Three pillars of a robot joint's carrier end in one plane, each spanning radii of 34 to 70.5 mm; this plate closes them. Measured from that plane towards the motor, a main bearing's inner ring of 160 mm bore ends at 13 mm. Behind it comes a ring about 2 mm thick, ground to set the preload. Three crank bearings, midway between the pillars at 46.875 mm radius, have outer rings of 42 mm from 1 to 13 mm. These must slide so that shims can set their preload. A shaft of up to 37.5 mm turns in the middle, and grease must pass through. Up to 2,695 N·m crosses from the pillars, and 15 kN sideways from the main bearing. The main bearing must come off for service. Yearly need: 3,000.

The torque should cross by friction, without slip. Six M12 × 35 screws of class 12.9 on a 58 mm radius hold about 2,900 N·m at 128 N·m each. Three taper pins locate the plate and take the rest when side load comes on top.

The plate is a forged, tempered 42CrMo4 disc, 19.5 mm thick. Recesses sink the 12 mm screw heads flush and leave 7.5 mm under them. The crank seats are bored at 42.00 mm, size on size, so the outer rings slide. A groove behind each takes a circlip, with room for a 1 mm shim. These seats are bored in line with the carrier's, with both pieces pinned together, and the pair is never split.

The main seat ends at a ground shoulder 15 mm from the pillars, with a relief groove so the preload ring lies flat. Three 18 mm notches in the rim let a puller's claws behind that ring. Six 6.6 mm holes pass the grease.

CAD program (build123d, mm):

```python
"""End plate. Closes the carrier, and holds the rear bearings; the two are pinned, bored and ground as a pair, and stay one. Its face on the pillars lies on z = 0."""

import math
from build123d import *

REAR_DROP = 92.5  # back of the end plate
MESH_DROP = 55  # plane between the two discs
EDGE = 0.5  # chamfer of edges
LEAD = 1  # lead-in of seats
RELIEF_W, RELIEF_DEPTH = 1.3, 0.3  # run-out of a ground seat at its shoulder
MODULE = 1.25
PINION_TEETH = 15
GEAR_TEETH = 60
CRANKS = 3
CRANK_R = MODULE * (PINION_TEETH + GEAR_TEETH) / 2
BAND_W = 28
PORT_D, PORT_R, PORT_ANGLE = 6.6, 70, 24  # in the discs, the floors of the gear pockets and the end plate: let the grease through, and take the fixtures' screws
MAIN_BORE = 160
MAIN_W = 17
TAPER_OD = 42
TAPER_W = 15
CLIP_T, CLIP_GROOVE_D, CLIP_GROOVE_W = 1.75, 44.5, 1.85  # DIN 472 42 x 1.75
DOWEL_D = 10
DOWEL_TAPER = 1 / 50
DOWEL_IN, DOWEL_FIT = 22, 0.02  # how far it is driven into a pillar, and how tight it then sits there and in the end plate
SCREW_D = 12
WASHER_T = 2
SHIM_T = 1
ECCENTRIC_Z = BAND_W / 2
CONE_Z = ECCENTRIC_Z + WASHER_T
CUP_Z = CONE_Z + TAPER_W
CENTRE_BORE = 42
SEAT_D = MAIN_BORE + 0.02  # k6, on both carrier plates
SEAT_RELIEF_D = MAIN_BORE - 2 * RELIEF_DEPTH
DISC_ROOM = 4  # between the discs and each carrier plate
JOINT_DROP = MESH_DROP + BAND_W / 2 + DISC_ROOM
PILLAR_ANGLE, FLANK_ANGLE = 180 / CRANKS, 30  # direction of the first pillar
SCREW_R, SCREW_ANGLE = 58, 10
SCREW_HOLE = 13
DOWEL_RS = (43, 44.5, 44.5)  # one stands further in, so that the end plate only fits as it was bored
DOWEL_MOUTH = 11.5
PLATE_T = REAR_DROP - JOINT_DROP
PLATE_D = 176
SPACER_T = 2
PLATE_SEAT = MAIN_W - DISC_ROOM + SPACER_T
REAR_SEAT_D = TAPER_OD  # J6, size on size: the rear cups slide, so that the shims alone set the preload
RECESS = (27, 74, 6, 9)  # round the screw heads
GRIP = PLATE_T - SCREW_D
NOTCH_D, NOTCH_R = 18, 90  # three notches in the rim let a puller's claws behind the spacer and the bearing
REAR_CLIP_DEPTH = MESH_DROP + CUP_Z + SHIM_T + CLIP_T - JOINT_DROP  # lower side of the groove


def polar(r, degrees):
    return r * math.cos(math.radians(degrees)), r * math.sin(math.radians(degrees))


def chamfered(corners):
    """The points (diameter, height) of a turned outline, from corners that may have a chamfer as their third number."""
    points = []
    for k, (d, z, *edge) in enumerate(corners):
        for other in (corners[k - 1], corners[(k + 1) % len(corners)]) if edge else ():
            share = edge[0] / math.hypot((other[0] - d) / 2, other[1] - z)
            points.append((d + (other[0] - d) * share, z + (other[1] - z) * share))
        if not edge:
            points.append((d, z))
    return points


def half_section(corners):
    """The sketch that a turned outline is revolved from."""
    with BuildSketch(Plane.XZ) as section:
        Polygon(*[(d / 2, z) for d, z in chamfered(corners)], align=None)
    return section.sketch


def sector(inner, outer, apex, corner, grow=0):
    """A piece of a ring between two cranks, with straight flanks and round corners, grown all round by grow."""
    tip = Vector(polar(apex, PILLAR_ANGLE))
    with BuildSketch() as shape:
        Polygon(tip, *[tip + polar(2 * outer, PILLAR_ANGLE + side * FLANK_ANGLE) for side in (-1, 1)], align=None)
        Circle(outer, mode=Mode.INTERSECT)
        Circle(inner, mode=Mode.SUBTRACT)
        fillet(shape.vertices(), corner)
        if grow:
            offset(amount=grow)
    return shape.sketch


def relieved(shoulder, way):
    """Outline from a main bearing's shoulder through the relief to its seat, which lies above it (way 1) or below (-1)."""
    return [(SEAT_RELIEF_D, shoulder), (SEAT_RELIEF_D, shoulder + way * RELIEF_W), (SEAT_D, shoulder + way * RELIEF_W)]


def taper_d(depth):
    """The diameter of a taper pin's hole, so deep in the pillar; in the end plate the depth is negative."""
    return DOWEL_D - DOWEL_FIT + (DOWEL_IN - depth) * DOWEL_TAPER


TURNS = [k * 360 / CRANKS for k in range(CRANKS)]
BETWEEN = [a + PILLAR_ANGLE for a in TURNS]
CRANK_SPOTS = [polar(CRANK_R, a) for a in TURNS]
SCREW_SPOTS = [polar(SCREW_R, a + side * SCREW_ANGLE) for a in BETWEEN for side in (-1, 1)]
DOWEL_SPOTS = [polar(r, a) for r, a in zip(DOWEL_RS, BETWEEN)]
PORT_SPOTS = [polar(PORT_R, a + side * PORT_ANGLE) for a in TURNS for side in (-1, 1)]

section = [(SEAT_D, 0, LEAD), *relieved(-PLATE_SEAT, 1)[::-1], (PLATE_D, -PLATE_SEAT, EDGE), (PLATE_D, -PLATE_T, EDGE),
           (CENTRE_BORE, -PLATE_T, LEAD), (CENTRE_BORE, 0, EDGE)]
with BuildPart() as dowel_room:
    revolve(half_section([(0, 0), (DOWEL_MOUTH, 0), (taper_d(-EDGE), -EDGE), (taper_d(EDGE - GRIP), EDGE - GRIP), (DOWEL_MOUTH, -GRIP), (0, -GRIP)]), axis=Axis.Z)
with BuildPart() as plate:
    revolve(half_section(section), axis=Axis.Z)
    with BuildSketch(Plane.XY.offset(-GRIP)):
        with PolarLocations(0, CRANKS):
            add(sector(*RECESS))
        with PolarLocations(NOTCH_R, CRANKS):
            Circle(NOTCH_D / 2)
    extrude(amount=-PLATE_T, mode=Mode.SUBTRACT)
    with Locations(*CRANK_SPOTS):
        with Locations(Location((0, 0, -PLATE_T), (180, 0, 0))):
            CounterSinkHole(REAR_SEAT_D / 2, TAPER_OD / 2 + EDGE, PLATE_T, 90)
        with Locations((0, 0, CLIP_GROOVE_W / 2 - REAR_CLIP_DEPTH)):
            Cylinder(CLIP_GROOVE_D / 2, CLIP_GROOVE_W, mode=Mode.SUBTRACT)
    with Locations(*SCREW_SPOTS):
        Hole(SCREW_HOLE / 2, PLATE_T)
    with Locations(*PORT_SPOTS):
        Hole(PORT_D / 2, PLATE_T)
    with Locations(*DOWEL_SPOTS):
        add(dowel_room.part, mode=Mode.SUBTRACT)

result = plate.part
```
